Paper dust must not get under a slider that runs along a cylinder barrel. Design the wiper for its ends, 1,000 a year. Datum: the barrel's top face and the slider's end face. The slider is 36 mm wide, with its top at 22 mm and M5 threads at height 16 mm, 11.5 mm either side of the middle. A cover plate clamps the wiper there, with a rebate 1.5 mm deep up to height 20.6 mm and its lower edge at height 7 mm. The barrel is flat except for a recess 20 mm wide in the middle, where a steel band 19 mm wide lies with its top 0.5 mm below the face. The wiper must touch both barrel and band, and press the band home. It also closes the band's tunnel in the slider's end, 21 mm wide, at heights 2 to 9.5 mm, where the band lies flat for the first 7 mm, and two grooves, 14 mm either side, at heights 2 to 4.2 mm, whose bearing strips, 6 mm wide, shut the gap under the slider's sides. The slider can sway 0.5 mm to either side. At the end of the stroke, 17.5 mm is free ahead of the slider.

One piece has to be clamp plate, spring and scraper. Moulded acetal can be all three, and it slides on steel and anodised aluminium without scoring them.

The plate is 1.5 mm thick and 20 mm high. It fills the cover's rebate and shuts the tunnel and both grooves. From its foot a blade runs 14.5 mm forward, which leaves 3 mm free at the end of the stroke.

The blade slopes down, and as moulded its edge lies 0.3 mm below the faces that it wipes. Fitted, it bends up by that much and presses with roughly 5 N, to be tested. It thins to 1 mm at the outer edges, and only the square front edge touches.

Across the middle the edge steps down 0.5 mm as a tongue, 18.4 mm wide at the tip. The tongue enters the recess with 0.8 mm each side and lays the band down. Those two gaps, 0.8 mm wide and 0.8 mm deep, let paper dust past the blade, and a tongue that filled them would jam when the slider sways. So a felt block sits behind the plate, glued into the tunnel's mouth before the wiper is fitted: 22 mm wide, so that under the slider it spreads against both bearing strips, 5 mm long, so that it stays where the band lies flat, and 10.5 mm high, 0.2 mm more than from the recess's floor to the tunnel's roof. Its lowest 0.8 mm is cut to 21 mm so that it fills the recess on both sides of the band even when the slider sways. The block is a piece of its own, cut from 5 mm felt sheet, one to each wiper; the model below is the wiper alone. The mould opens along the direction of travel.

CAD program (build123d, mm):

```python
"""Wiper. Its blade slopes down, and is sprung 0.3 mm, about 5 N, on barrel and cover band; only the square front edge touches. Drawn as moulded.
The felt block behind its plate is a piece of its own.
x runs forward from the slider's end face; the barrel's top face is at z = 39."""

from build123d import *

SIDE = 78
HALF = SIDE / 2
SMALL_EDGE = 0.3
CLEAR = {5: 5.5, 6: 6.6, 8: 9}
RECESS_DEPTH = 0.8
COVER_T = 0.3
COVER_Z = HALF - RECESS_DEPTH
SLIDER_W = 36
LID_SCREW = 5
LID_SCREW_Y = 11.5
LID_SCREW_Z = 55
WIPER_T, WIPER_TOP, WIPER_Z, WIPER_L = 1.5, 59.4, 39.4, 14.5
WIPER_EDGE, WIPER_PRELOAD, WIPER_TAPER = 1, 0.3, 0.2
TONGUE_W = 18.8
BOTH = (1, -1)


def both_halves(half):
    """The corners of a section that is symmetric in y."""
    return half + [(-y, z) for y, z in reversed(half)]


def blade_sections():
    """Half of the wiper's blade as (y, z), at its root and at its edge."""
    side, tongue, edge = SLIDER_W / 2, TONGUE_W / 2, HALF - WIPER_PRELOAD
    root = [(tongue, WIPER_Z - SMALL_EDGE), (tongue, WIPER_Z), (side, WIPER_Z), (side, WIPER_Z + WIPER_T)]
    tip = [(tongue, COVER_Z + COVER_T - WIPER_PRELOAD), (tongue, edge), (side, edge), (side, edge + WIPER_EDGE)]
    return root, [(y - WIPER_TAPER, z) for y, z in tip]


with BuildPart() as wiper:
    for x, half in zip((0, WIPER_L), blade_sections()):
        with BuildSketch(Plane.YZ.offset(x)):
            Polygon(*both_halves(half), align=None)
    loft(ruled=True)
    with BuildSketch(Plane.YZ):
        with Locations((0, (WIPER_Z + WIPER_TOP) / 2)):
            Rectangle(SLIDER_W, WIPER_TOP - WIPER_Z)
        with Locations(*[(side * LID_SCREW_Y, LID_SCREW_Z) for side in BOTH]):
            Circle(CLEAR[LID_SCREW] / 2, mode=Mode.SUBTRACT)
    extrude(amount=WIPER_T)

result = wiper.part
```
